Five wound cores in a pump's bearing column stand in vacuum, where their coils can't cool in air and bare motor joints could flash over. The space round them must be filled, in 400 columns a year. With the lowest core's underside as zero, the column's bore is 90 mm up to 116 and 82 mm from there to a roof at 122; cores with a 40 mm bore lie at 0–4, 14–26, 42–66, 82–102 and 112–116, with rings of 82 mm bore between them, and a bearing housing ends at −10, with three cable bundles leaving downward past it. Inside turns a shaft, up to 39.2 mm across at the cores and 39.6 from 119 upward, that can shift 0.2 mm when it lands.

I cast epoxy in place under vacuum, with the column upside down round a mandrel. It reaches every gap between the coils, seals the joints and leads the heat out to the column wall; a separate moulding could do none of these.

The bore is 40 mm, flush with the cores. That would leave only 0.2 mm round the thicker part of the shaft, exactly its landing play, and the resin would rub. So from 118 mm up I step the bore out to 42 mm, which leaves 1.2 mm. At the other end the resin stops at −5, just past the lowest core's coils, and 5 mm remain above the bearing housing, where the cables are free to bend. The cables are cast in where they leave, so the resin also takes their pull.

CAD program (FreeCAD, mm):

```python
"""Column potting. Poured round a mandrel in the upturned column and cured hot: it seals the windings and leads their heat to the wall.
Drawn upright, with heights over the pump's floor: the lowest core's underside, the brief's zero, is at 99."""

from math import cos, radians, sin

import FreeCAD as App
import Part
from FreeCAD import Vector

PLAY = 0.05
CLEAR = {3: 3.4, 4: 4.5, 5: 5.5, 6: 6.6, 8: 9, 12: 14}
CORE_R, YOKE_R, POLE_R, LEDGE_R = 45, 38.5, 20, 41
POTTING_Z, ROOF_Z = 94, 221
SENSOR_H, LOWER_H, MOTOR_H, UPPER_H, SHORT_H, LONG_H = 4, 12, 24, 20, 10, 16
CORE_Z = [99]
for step in (SENSOR_H, SHORT_H, LOWER_H, LONG_H, MOTOR_H, LONG_H, UPPER_H, SHORT_H, SENSOR_H):
    CORE_Z.append(CORE_Z[-1] + step)
THROAT_R, THROAT_Z = POLE_R + 1, CORE_Z[-1] + 2  # the potting stands back from the upper touchdown journal
COILS, COIL_L = (25, 8, 22.5), 11
MAGNET_POLE, SENSOR_POLE = (8, 4.5), (4, 3)  # width of the pole, build of its coil
POLE_RINGS = [(CORE_Z[0], SENSOR_H, SENSOR_POLE), (CORE_Z[2], LOWER_H, MAGNET_POLE), (CORE_Z[6], UPPER_H, MAGNET_POLE),
              (CORE_Z[8], SENSOR_H, SENSOR_POLE)]
MOTOR_SLOTS, SLOT_R, END_TURNS = 12, (22, 32), 10
PILL = 2, 2.5  # radius and height of the motor's thermistor
WIRE_HOLES = (37.5, 4, 0)
LOOM_H = 4
LOOMS = {"Sensors": (90, 4.5), "Radial magnets": (180, 5.5), "Motor": (270, 3.5)}  # where each comes down the column, and how thick it is
LOOM_R = 35.5


def polar(r, angle, z=0):
    return Vector(r * cos(radians(angle)), r * sin(radians(angle)), z)


def around(shape, count, start):
    """Copies of a shape that lies on the x axis, spread evenly about the pump's axis."""
    return [shape.rotated(Vector(0, 0, 0), Vector(0, 0, 1), start + i * 360 / count) for i in range(count)]


def ring(inner, outer, height, z):
    foot = Vector(0, 0, z)
    return Part.makeCylinder(outer, height, foot).cut(Part.makeCylinder(inner, height, foot))


def pole_core(height, pole, z):
    width = pole[0]
    bar = Part.makeBox(YOKE_R - POLE_R + 2, width, height, Vector(POLE_R - 1, -width / 2, z))
    return ring(YOKE_R, CORE_R, height, z).multiFuse(around(bar, *COILS[1:])).removeSplitter()


def pole_coil(height, pole, z):
    """The room of a coil together with the pole inside it."""
    width, build = pole
    coil = Part.makeBox(COIL_L, width + 2 * build, height + 2 * build, Vector(COILS[0], -width / 2 - build, z - build))
    return coil.makeFillet(build, [e for e in coil.Edges if e.BoundBox.XLength > COIL_L / 2])


def wire_hole(height, z):
    return Part.makeCylinder(CLEAR[4] / 2, height, Vector(WIRE_HOLES[0], 0, z))


def motor_room(z):
    """The room of the core and its winding; resin stays in the slot openings and in two of the wire holes."""
    foot = Vector(0, 0, z)
    opening = Part.makeBox(6, 2, MOTOR_H, Vector(SLOT_R[0] - 3, -1, z))
    opening = opening.common(Part.makeCylinder(SLOT_R[0], MOTOR_H, foot))
    room = Part.makeCylinder(CORE_R, MOTOR_H, foot)
    for filled in around(opening, MOTOR_SLOTS, 180 / MOTOR_SLOTS) + around(wire_hole(MOTOR_H, z), *WIRE_HOLES[1:])[::3]:
        room = room.cut(filled)
    return room


resin = Part.makeCylinder(LEDGE_R, ROOF_Z - CORE_Z[0], Vector(0, 0, CORE_Z[0]))
resin = resin.makeFillet(1, [e for e in resin.Edges if e.CenterOfMass.z > ROOF_Z - 0.1])
resin = resin.fuse(Part.makeCylinder(CORE_R, CORE_Z[0] - POTTING_Z, Vector(0, 0, POTTING_Z)))
resin = resin.cut(Part.makeCylinder(POLE_R, ROOF_Z - POTTING_Z + 2, Vector(0, 0, POTTING_Z - 1)))
resin = resin.cut(Part.makeCylinder(THROAT_R, ROOF_Z - THROAT_Z + 1, Vector(0, 0, THROAT_Z)))
resin = resin.removeSplitter()

for z, height, pole in POLE_RINGS:
    resin = resin.cut(pole_core(height, pole, z))
    for coil in around(pole_coil(height, pole, z), *COILS[1:]):
        resin = resin.cut(coil)

resin = resin.cut(motor_room(CORE_Z[4]))
for z in (CORE_Z[4] - END_TURNS, CORE_Z[5]):
    resin = resin.cut(ring(SLOT_R[0] - 0.5, SLOT_R[1] + 2, END_TURNS, z))

pill_r, pill_h = PILL
sensor_angle = LOOMS["Sensors"][0] - 20
sensor_foot = polar(SLOT_R[1] + 2 + PLAY - pill_h, sensor_angle, CORE_Z[4] - END_TURNS / 2)  # on the end turns
resin = resin.cut(Part.makeCylinder(pill_r, 2 * pill_h, sensor_foot, polar(1, sensor_angle)))

for (angle, d), top in zip(LOOMS.values(), CORE_Z[8::-2]):  # the room that the looms fill, along the column and under each core
    resin = resin.cut(Part.makeCylinder(d / 2, top, polar(LOOM_R, angle)))
for hole in around(wire_hole(CORE_Z[6] - CORE_Z[3], CORE_Z[3]), *WIRE_HOLES[1:])[1:3]:
    resin = resin.cut(hole)
for z, _, _ in POLE_RINGS:
    resin = resin.cut(ring(WIRE_HOLES[0], LEDGE_R, LOOM_H, z - LOOM_H))

result = resin.removeSplitter()
Part.show(result)
```
